- Cuts grass on the spinning disc of a robotic mower. Three per disc, each free to swing right round its own screw, so that it gives way to stones.
- Datum: the disc's axis, in mm. Pivot at radius 64; the disc's edge is at radius 74.
- Screw: shoulder 5.5 across and 0.9 long between the disc's face and a head 8.4 across.
- The cut should be at least 160 wide. The shield's side walls stand 96 from the axis, its rear wall 94.
- The disc turns at 3,200 rpm, driven by only 50 W from a battery.
- Wet grass, sand, the odd stone. Owners change the blades themselves.
- 60,000 a year for new mowers, spares on top.

With 50 W to cut with, the blade has to be thin and sharp, and light enough to do little harm when it hits a stone. I stamp it from 0.6 mm stainless 420, which hardens and resists wet grass, then harden and grind it.

It is a plain rectangle of 36 x 18 mm, with its eye 10.5 mm from one end. The tips then run on a radius of 90 mm: a 180 mm cut, with 4 mm left to the shield's rear wall.

At 0.6 mm it has 0.3 mm of play under the screw head, and the 5.8 mm eye turns freely on the 5.5 mm shoulder. At speed it weighs on the screw with 0.0026 kg x 335² x 0.072 m = 21 N, or 6 MPa on the eye, so the thin sheet is enough.

Both long edges are ground at 18 degrees, down to a land of 0.05 mm. When one is dull, the owner turns the blade over.

The part in CadQuery (millimetres):

```python
"""Blade. The origin is the middle of its eye, 64 from the disc's axis; x runs out to the tip, z up toward the disc."""

import math
import cadquery as cq

BLADE = (36, 18, 0.6)
BLADE_HOLE = 10.5
BLADE_BEVEL, BLADE_EYE, BLADE_LAND = 18, 5.8, 0.05


def tan(degrees):
    return math.tan(math.radians(degrees))


length, width, thick = BLADE
blade = (
    cq.Workplane("XY")
    .moveTo(length / 2 - BLADE_HOLE, 0)
    .rect(length, width)
    .extrude(thick)
    .edges("|Z")
    .fillet(0.6)
    .faces("<Z")
    .workplane(origin=(0, 0, 0))
    .hole(BLADE_EYE)
)

bevel = (
    cq.Workplane("YZ", origin=(-20, 0, 0))
    .polyline([
        (width / 2, BLADE_LAND),
        (width / 2, 1 + BLADE_LAND),
        (width / 2 - 1 / tan(BLADE_BEVEL), 1 + BLADE_LAND),
    ])
    .close()
    .extrude(60)
)
blade = blade.cut(bevel).cut(bevel.mirror("XZ"))

result = blade
```
